Two bearings and a spacer sit on a hollow motor shaft. Something must clamp their inner rings and carry the ring magnet that an angle sensor reads.

- Shaft end: M15 × 0.5 thread, from the rear bearing's face to 2.6 mm above it.
- Bearing: the inner ring reaches 17.2 mm diameter. Shields and outer ring beyond it stand still and must not be touched.
- Magnet: 23 mm outside, 17 mm bore, 2 mm thick. Its underside lies 0.7 mm above the bearing's face, and its field must not be short-circuited.
- A circuit board lies 3.1 mm above the bearing's face.
- Tightening is from above, before the magnet and board go on.
- Axial knock: 100 N.
- It must come off again for new bearings.
- 600 a year.

Steel would draw the magnet's field away from the sensor, so the nut is turned from 7075-T6, which is non-magnetic and strong enough for a fine thread.

It is 2.6 mm high, as long as the shaft's thread, and stays 0.5 mm below the board. That gives about five turns of thread, ample for 100 N.

Only a 17 mm ring, 0.3 mm high, touches the bearing, so it presses the inner ring alone. Above it a 19 mm collar, 0.4 mm thick, clears the shields and sets the magnet's height. The body above is 16.95 mm across and centres the magnet.

There is no room for a hexagon, so a slot 2 mm wide and 0.6 mm deep across the top takes a pin spanner. Medium thread locker keeps the nut from working loose, and still lets it be undone for new bearings.

CAD program (build123d, mm):

```python
"""Preload nut. Clamps inner rings and spacer solid; the encoder's magnet sits on its collar. Slotted for a pin spanner.

Heights count from the motor's output face, so the rear bearing's face lies at z = 17.6."""

from types import SimpleNamespace
from build123d import *

PLAY = 0.05
EDGE = 0.3
LARGE = SimpleNamespace(stator=36, stack=7, bell=40, skirt=14, bore=12.8, bolts=32, pilot=16, tube=26,
                        shaft=15, race=24, width=5, land=1.1, front=1.8)      # two 6802 bearings
NUT_D = 17
NUT_COLLAR = 19
NUT_LOW = 17.6
NUT_TOP = 20.2
NUT_SLOT = 2
TRACK_LOW = 18.3
LOW = (Align.CENTER, Align.CENTER, Align.MIN)


def section(*points):
    """A half section through (radius, height) or (radius, height, chamfer)."""
    with BuildSketch(Plane.XZ) as sketch:
        Polygon(*[p[:2] for p in points], align=None)
        for r, z, size in (p for p in points if len(p) == 3):
            chamfer(sketch.vertices().sort_by_distance((r, z, 0))[0], size)
    return sketch.sketch


def abutment(m):
    """The radius of a shoulder that touches only a bearing's inner ring."""
    return m.shaft / 2 + m.land - 0.1


def nut_section(m):
    seat = (NUT_D - PLAY) / 2
    return section((m.shaft / 2, NUT_LOW), (abutment(m), NUT_LOW), (abutment(m), NUT_LOW + EDGE), (NUT_COLLAR / 2, NUT_LOW + EDGE),
                   (NUT_COLLAR / 2, TRACK_LOW), (seat, TRACK_LOW), (seat, NUT_TOP, EDGE), (m.shaft / 2, NUT_TOP))


m = LARGE

with BuildPart() as nut:
    revolve(nut_section(m), Axis.Z)
    with Locations((0, 0, NUT_TOP - 0.6)):
        Box(2 * NUT_D, NUT_SLOT, 1, align=LOW, mode=Mode.SUBTRACT)

result = nut.part
```
